- A bundle of cables, Ø40 in its sleeve, rises through a fixed steel tube in a robot's column and twists up to 165° each way. This part keeps it from rubbing on the steel.
- Datum: the tube's lower end. The tube is 202 mm long, with a bore of 53 and an outside of 60.
- The bundle bends into the tube from below and leaves it straight up.
- The tube is pushed up through a lip seal for Ø60 with this part already in it.
- It must not creep down or turn with the cables.
- 300 a year, indoors, dry.

Cables that twist at every swing need a smooth wall and mouths without sharp edges. Acetal slides well and turns cleanly, so the liner is turned from acetal tube and bored from both ends to 47 mm, which leaves the bundle 3.5 mm all round.

A collar of Ø58 × 5 hangs on the tube's upper rim, so the liner can't slip down. It is smaller than the tube's Ø60, so it passes the lip seal. Below the collar, 25 mm is turned to Ø53.1, a light press in the 53 bore that keeps it from turning. The rest is Ø52.6 and slides in freely.

The foot stands 6 mm out of the tube, because the cables bend there and would otherwise touch the steel edge. Both mouths have 1.2 mm chamfers.

The part in FreeCAD (millimetres):

```python
"""Tube liner, upright along Z: the tube's lower end lies at z = -6, its upper rim at z = 196."""

import FreeCAD as App
import Part
from FreeCAD import Vector

TUBE_D, TUBE_BORE = 60, 53
TUBE_START, TUBE_END = -6, 196

start = TUBE_START - 6
step = TUBE_END - 25
end = TUBE_END + 5
edge = 1.2

body_r = (TUBE_BORE - 0.4) / 2
seat_r = (TUBE_BORE + 0.1) / 2
collar_r = (TUBE_D - 2) / 2
bore_r = 47 / 2

outside = [
    (body_r - edge, start),
    (body_r, start + edge),
    (body_r, step),
    (seat_r, step),
    (seat_r, TUBE_END),
    (collar_r - edge, TUBE_END),
    (collar_r, TUBE_END + edge),
    (collar_r, end - edge),
    (collar_r - edge, end),
]
inside = [
    (bore_r + edge, start),
    (bore_r, start + edge),
    (bore_r, end - edge),
    (bore_r + edge, end),
]

points = [Vector(r, 0, z) for r, z in outside + inside[::-1]]
half = Part.Face(Part.makePolygon(points + points[:1]))

result = half.revolve(Vector(0, 0, 0), Vector(0, 0, 1), 360)
Part.show(result)
```
